A treatment couch turns on a bearing in a shallow steel pit, set on a concrete slab. The floor is then made up around the pit. This part is the pit's long side wall.

It has to:
- stand on the pit's floor plate and reach the underside of the floor cover, 192 mm higher;
- run the pit's full length of 1,566 mm, with the end walls butting against its inner face;
- hold back wet screed over its full height (24 kN/m³) while the inside is empty;
- carry the outer edge of the 5 mm floor cover under a bed wheel of 2,000 N;
- stay outside the turning disc, whose edge comes within 54 mm of its inner face.

Quantity: 800 a year. Damp is possible while the screed dries.

Wet screed is the case to check, because later the hardened floor supports the wall. As a cantilever from the floor plate, each metre of wall takes 24,000 × 0.192³ / 6 = 28 N m.

In 6 mm plate that is under 5 MPa, and the top edge moves less than 0.1 mm. A bed wheel spread over 50 mm of the edge adds 2,000 / (6 × 50) = 7 MPa. Thinner sheet would carry both, but 6 mm stays flat more easily when it is welded along 1,566 mm.

So the part is a plain rectangle of mild steel, 1,566 × 192 × 6 mm, laser-cut and primed against the damp. It has square corners for the welds to the floor plate and end walls. It has no flange and no holes: the floor cover simply rests on the top edge.

CAD program (OpenSCAD, mm):

```openscad
// Pit side, drawn lying flat: x runs along the pit and y up, both from the wall's middle, and z outward from its inner face.

$fn = 96;

PIT = 200;
SURROUND_Y = [-868, 738];
FLOOR_TOP = 3;
SURROUND_T = 5;
PIT_T = 6;

SURROUND_L = SURROUND_Y[1] - SURROUND_Y[0];
PIT_L = SURROUND_L - 40;
PIT_WALL = PIT - PIT_T + FLOOR_TOP - SURROUND_T;
width = PIT_L;
height = PIT_WALL;
thick = PIT_T;

linear_extrude(thick)
    square([width, height], center = true);
```
